A robot's head nods on a shaft held between two upright cheeks; this is the right one. Datum: the tilt axis; positions are (back, up) in mm. The inner face stands 22 mm from the centre plane.

- Tilt bearing, 24 mm outside and 6 mm wide, at (0, 0), fitted from inside.
- Worm housing against the inner face: M4 at (52, ±14), 4 mm dowels at (30, ±14).
- Stop rod: M4 at (−42, 0). Switch, M8×1, screwed into the cheek and locked by one nut outside: (−30, 30).
- Turntable below, at height −145: M4 screws rise at ±21, 26 mm from the centre plane.
- Motor plate at height −70: M3 screws rise at 39 and 52, also 26 mm out.
- Two 4.5 mm cables with plugs pass outward near (−2, −71).
- A ring of 68 mm radius round the pan axis is lowered over the cheeks.
- Load: 50 N horizontally from any side, 202 mm above the axis, shared by both cheeks.
- 12 a year.

The bearing seat and the dowel holes set how the worm meshes, so they should be cut in one piece and one set-up. I mill the cheek from 8 mm 6061-T6 plate.

Eight millimetres takes the 6 mm bearing and leaves a 2 mm lip with a 20 mm bore behind it. It also leaves metal on both sides of the M4 threads in the foot's edge. The foot is 56 mm wide. Above it the plate steps back to 58 mm to reach the motor plate and housing; that outer corner is 65 mm from the pan axis, inside the ring.

A 30 × 62 mm window with 10 mm corners lets the plugs through. It leaves webs of 11 and 15 mm. A sideways push is the worst for them: 25 N at 102 mm, from the tilt axis down to the window's lower edge, bends their 26 × 8 mm to about 9 MPa. The push's height above the axis presses one cheek down and pulls the other up: 50 N × 202 mm over the 50 mm between the tilt bearings is about 200 N, which adds 1 MPa. The alloy yields at about 275 MPa.

The dowel holes are 4.05 mm, a slip fit, so the housing can be drawn off.

The part in CadQuery (millimetres):

```python
"""Right cheek. From the tilt axis at the inner face, x runs back, y up and z outward; BACK is +y, so here it points up."""

import cadquery as cq

SIDES = (1, -1)
PITCH = {2: 0.4, 3: 0.5, 4: 0.7, 5: 0.8, 8: 1.25, 10: 1.5}
CLEAR = {3: 3.4, 4: 4.5, 5: 5.5}
TOP_Z = 916
GEAR_Z, GEAR_FACE = 13, 8
TABLE_Z = TOP_Z + GEAR_Z + GEAR_FACE
TABLE_T = 6
TILT_Z = 1088
TILT_BEARING = (12, 24, 6)  # 6901
CHEEK_T = 8
CHEEK_FOOT_Y = 21
MOTOR_PLATE_Z = -70
CHEEK_FOOT = TABLE_Z + TABLE_T - TILT_Z
CHEEK = ((-28, CHEEK_FOOT), (28, CHEEK_FOOT), (28, MOTOR_PLATE_Z), (58, MOTOR_PLATE_Z), (58, 30), (-40, 41), (-51, 8), (-51, -10), (-28, -50))
CHEEK_WINDOW, CHEEK_WINDOW_AT, WINDOW_CORNER, MOTOR_PLATE_SCREW_Y = (30, 62), (-2, -71), 10, (39, 52)
STOP_ROD_Y, TILT_SWITCH_AT = -42, (-30, 30)
HOUSING_SCREWS, HOUSING_DOWELS, DOWEL_SLIP = [(52, z * 14) for z in SIDES], [(30, z * 14) for z in SIDES], 4.05


def turned(points):
    """A half section of (radius, y) points, revolved about the y axis."""
    return cq.Workplane("XY").polyline(points).close().revolve(360, (0, 0), (0, 1))


def tapped(size, length):
    """The room of a metric tapped hole along +y, with length of full thread: thread at its major diameter, core hole and drill point."""
    pitch = PITCH[size]
    r, depth = round(size - pitch, 1) / 2, length + 3 * pitch
    return turned([(0, 0), (size / 2, 0), (size / 2, length), (r, length), (r, depth), (0, depth + 0.6 * r)])


def cheek_blank():
    window = (
        cq.Workplane("XY")
        .center(*CHEEK_WINDOW_AT)
        .rect(*CHEEK_WINDOW)
        .extrude(CHEEK_T)
        .edges("|Z")
        .fillet(WINDOW_CORNER)
    )
    return (
        cq.Workplane("XY")
        .polyline(CHEEK)
        .close()
        .extrude(CHEEK_T)
        .edges("|Z")
        .filter(lambda e: e.Center().y > MOTOR_PLATE_Z + 1)
        .fillet(6)
        .edges(cq.selectors.NearestToPointSelector((*CHEEK[2], CHEEK_T / 2)))
        .fillet(4.5)
        .cut(window)
    )


CHEEK_BORES = {CLEAR[4]: [*HOUSING_SCREWS, (STOP_ROD_Y, 0)], DOWEL_SLIP: HOUSING_DOWELS, 8: [TILT_SWITCH_AT], 20: [(0, 0)]}  # the 8 is the switch's M8x1 thread, drawn plain
CHEEK_EDGE_TAPS = [(s * CHEEK_FOOT_Y, CHEEK_FOOT, 4, 11.5) for s in SIDES] + [(y, MOTOR_PLATE_Z, 3, 7.5) for y in MOTOR_PLATE_SCREW_Y]

bearing_r, bearing_t = TILT_BEARING[1] / 2, TILT_BEARING[2]
bearing_seat = (
    cq.Workplane("XZ")
    .polyline([(0, 0), (bearing_r + 0.5, 0), (bearing_r, 0.5), (bearing_r, bearing_t), (0, bearing_t)])
    .close()
    .revolve(360, (0, 0), (0, 1))
)

cheek = cheek_blank().cut(bearing_seat)
for d, spots in CHEEK_BORES.items():
    cheek = cheek.cut(cq.Workplane("XY").pushPoints(spots).circle(d / 2).extrude(CHEEK_T))
for y, z, size, length in CHEEK_EDGE_TAPS:
    cheek = cheek.cut(tapped(size, length).translate((y, z, CHEEK_T / 2)))

result = cheek
```
